- Keeps dust and dropped screws off the top of a 10.5 m linear track.
- It is held only at its ends. The clamps start 4 mm inside the track's ends, and each has four M5 screws 33 mm apart, across the strip, 15 mm from the strip's end.
- Springs behind the clamps keep 1,250 N of pull in it.
- A carriage passes at 2 m/s. The strip runs through it in an opening 180 mm wide, over two plastic shoes 140 mm wide.
- The track's side walls are 52 mm below. The strip mustn't touch them, whatever the carriage's place.
- It reaches the site in a coil. 20 a year.

The strip has to be light, because its sag decides whether it clears the track. At 0.2 mm thick and 171 mm developed width, its section is 34 mm² and it weighs 2.65 N/m. With the carriage at one end, about 10.2 m hangs free: 2.65 × 10.2² / (8 × 1,250) = 0.028 m. The turned-down edges hang 4 mm lower, which leaves 20 mm over the walls. The pull is only 1,250 / 34 = 37 MPa.

Spring-hard 301 stainless takes the lifting by each passing shoe without a set, and doesn't rust where it rubs.

The middle is flat for 148 mm, a little wider than the shoes. Both edges are rolled down by 25° with 7 mm lips. These stiffen the edges and stop the strip from wandering off the shoes. Overall it is 169 mm wide, about 5 mm clear of the carriage on each side.

It is punched and rolled from coil in one piece, 10,492 mm long, because a joint would catch on the shoes.

The model, in build123d:

```python
"""Cover strip."""

import math
from typing import NamedTuple
from build123d import *

DOWN = (0, 0, -1)
FAR = (1, 0, 0)
HANGING = (Align.CENTER, Align.CENTER, Align.MAX)
PITCH = {3: 0.5, 4: 0.7, 5: 0.8, 6: 1, 8: 1.25, 10: 1.5, 12: 1.75, 16: 2, 25: 1.5}
CLEAR = {3: 3.4, 4: 4.5, 5: 5.5, 6: 6.6, 8: 9, 10: 11, 12: 13.5, 16: 17.5}
BASE_LENGTHS = (3600, 3300, 3600)  # the track is made of three lengths, the strip of one
BASE_L = sum(BASE_LENGTHS)
COVER_T = 0.2
COVER_FLAT = 148
COVER_LIP = 7
COVER_ANGLE = 25
COVER_R = 10
TENSION_L = 30
TENSION_PITCH = 33
TENSION_GAP = 4
COVER_L = BASE_L - 2 * TENSION_GAP


class Holes(NamedTuple):
    """Like holes: their mouths, the way they run, and the diameter or thread size with its depth."""

    name: str
    spots: list
    way: tuple
    d: float
    depth: float
    kind: str = "drilled"
    blind: bool = False
    bore: tuple = (0, 0)
    sink: float = 0

    @property
    def pilot(self):
        """Diameter and depth of the drilling before a tap or reamer."""
        if self.kind == "tapped":
            return math.ceil(round((self.d - PITCH[self.d]) * 10, 3)) / 10, self.depth + 3 * PITCH[self.d] * self.blind
        return self.d - 0.1 * (self.kind == "reamed"), self.depth


def grid(pitches, counts=(2, 2), centre=(0, 0)):
    return [(centre[0] + (i - (counts[0] - 1) / 2) * pitches[0], centre[1] + (j - (counts[1] - 1) / 2) * pitches[1]) for i in range(counts[0]) for j in range(counts[1])]


def mouths(holes):
    return [Plane(spot, z_dir=-Vector(holes.way)).location for spot in holes.spots]


def drill(*patterns):
    """Cuts hole patterns into the part that is being built."""
    for holes in patterns:
        with Locations(*mouths(holes)):
            Cylinder(holes.d / 2, holes.depth, align=HANGING, mode=Mode.SUBTRACT)
            if holes.pilot[1] > holes.depth:
                Cylinder(holes.pilot[0] / 2, holes.pilot[1], align=HANGING, mode=Mode.SUBTRACT)
            if holes.bore[0]:
                Cylinder(holes.bore[0] / 2, holes.bore[1], align=HANGING, mode=Mode.SUBTRACT)
            if holes.sink:
                Cone(holes.d / 2, holes.sink / 2, (holes.sink - holes.d) / 2, align=HANGING, mode=Mode.SUBTRACT)


COVER_SCREW_SPOTS = grid((0, TENSION_PITCH), (1, 4), (TENSION_L / 2, 0))
COVER_HOLES = Holes("cover screws", [(end, y, COVER_T) for x, y in COVER_SCREW_SPOTS for end in (x, COVER_L - x)], DOWN, CLEAR[5], COVER_T)

# Round-edged strip. It lies on the shoes and sags 28 mm at most. Drawn straight
with BuildPart() as strip:
    with BuildSketch(Plane.YZ):
        with BuildLine():
            Line((0, 0), (COVER_FLAT / 2, 0))
            bend = JernArc((COVER_FLAT / 2, 0), (1, 0), COVER_R, -COVER_ANGLE)
            PolarLine(bend @ 1, COVER_LIP, -COVER_ANGLE)
            offset(amount=COVER_T, side=Side.LEFT)
        make_face()
        mirror(about=Plane.YZ)
    extrude(amount=COVER_L, dir=FAR)
    drill(COVER_HOLES)

result = strip.part
```
